- Sits between the arm of a tensile tester and its S-shaped load cell, and carries the cell's thin guard.
- Datum: load axis at the arm's flat underside; x right, y rear.
- Cell: top face 51 × 20 mm, M10 thread 15 mm deep on the axis. Its upper limb bends under load and must not be held outside the middle 20 mm.
- An M10 screw through the arm ends 22.5 mm below it.
- Guard: a painted aluminium extrusion, inside 37 mm front to rear, with flats 47 mm long; two M3 screws enter its rear wall at x ±15, 4 mm below the arm.
- The specimen is gripped 200 mm below this part, and both grips must line up within 0.3 mm.
- Load: 5 kN pull or push; a collision is estimated at 6.8 kN, still to be tested.
- Indoor laboratory, 300 a year.

Two demands pull apart: the guard needs a broad block to be screwed to, while the cell may be touched only at its middle. The spacer is therefore a 46 × 36.4 mm plate with a round land, 20 mm across and 1 mm high, on its underside. Without that relief the plate would press on the cell's limb and disturb the reading.

- **Steel:** the land has 219 mm² round its 11 mm hole. At 6.8 kN that is 31 MPa, before the screw's preload, which C45 bears easily.
- **Grinding:** both faces are ground parallel. An error of 0.01 mm across the land would swing the specimen end by 0.01 × 200 / 20 = 0.1 mm.
- **Thickness:** 8 mm. Below 7.5 mm the M10 screw would reach the end of the cell's thread. It also leaves 1.5 mm of steel under the M3 threads in the rear edge.
- **Plan:** 36.4 mm front to rear, which gives 0.3 mm a side between the guard's flats. The extrusion's 37 mm can come 0.3 mm narrow, and paint can take another 0.1 mm a side, which leaves 36.5 mm; a plate of 36.9 mm would be 0.4 mm too big for such a guard. With only 0.1 mm to spare there, the plate is milled to +0/−0.2 mm. The two M3 screws then draw the guard's rear wall flat against the plate's edge, which keeps the guard straight.

The model, in build123d:

```python
"""Cell spacer. z = 0 is the land's face on the cell, 8 below the arm's underside, and z points up."""

from build123d import *

CELL_T = 20
CELL_THREAD = 10
SPACER_T = 8
SPACER_W, SPACER_CORNER, SPACER_LAND, SPACER_RELIEF = 46, 3, CELL_T, 1  # only its land bears on the cell, whose arm stays free to bend
GUARD_D = 40
GUARD_WALL = 1.5
GUARD_PLAY = 0.6  # front to rear: the extrusion can come 0.3 narrow, and its paint takes up to 0.2
GUARD_SCREW_X = 15
HIGH = (Align.CENTER, Align.CENTER, Align.MAX)
BACK = (0, 1, 0)
PITCH = {2: 0.4, 3: 0.5, 4: 0.7, 5: 0.8, 6: 1, 8: 1.25, 10: 1.5, 12: 1.75}  # ISO 261
TAPPED = {3: 8, 4: 11, 5: 9, 6: 13, 8: 18, 10: 23}  # usual depth of a blind thread
CLEAR = {3: 3.4, 3.5: 3.9, 4: 4.5, 5: 5.5, 6: 6.6, 8: 9, 10: 11, 12: 13}  # ISO 273


def facing(way, points, across=None):
    """Places at the points whose z looks the given way, out of the face that is drilled or screwed."""
    return [Plane(origin=p, x_dir=across, z_dir=way).location for p in points]


def disc(diameter, z0, z1, mode=Mode.ADD):
    with Locations((0, 0, (z0 + z1) / 2)):
        Cylinder(diameter / 2, abs(z1 - z0), mode=mode)


def drill(places, diameter, depth):
    with Locations(*places):
        Cylinder(diameter / 2, depth, align=HIGH, mode=Mode.SUBTRACT)


def tap(places, thread, depth=None):
    """Blind threads, with the core hole three pitches deeper."""
    depth = depth or TAPPED[thread]
    drill(places, thread - PITCH[thread], depth + 3 * PITCH[thread])
    drill(places, thread, depth)


SPACER_THREADS = facing(BACK, [(x, (GUARD_D - GUARD_PLAY) / 2 - GUARD_WALL, SPACER_T / 2) for x in (-GUARD_SCREW_X, GUARD_SCREW_X)])


def spacer_plan():
    with BuildSketch(Plane.XY.offset(SPACER_RELIEF)) as plan:
        RectangleRounded(SPACER_W, GUARD_D - 2 * GUARD_WALL - GUARD_PLAY, SPACER_CORNER)
    return plan.sketch


with BuildPart() as spacer:
    extrude(spacer_plan(), SPACER_T - SPACER_RELIEF)
    disc(SPACER_LAND, 0, SPACER_RELIEF)
    disc(CLEAR[CELL_THREAD], 0, SPACER_T, Mode.SUBTRACT)
    tap(SPACER_THREADS, 3)

result = spacer.part
```
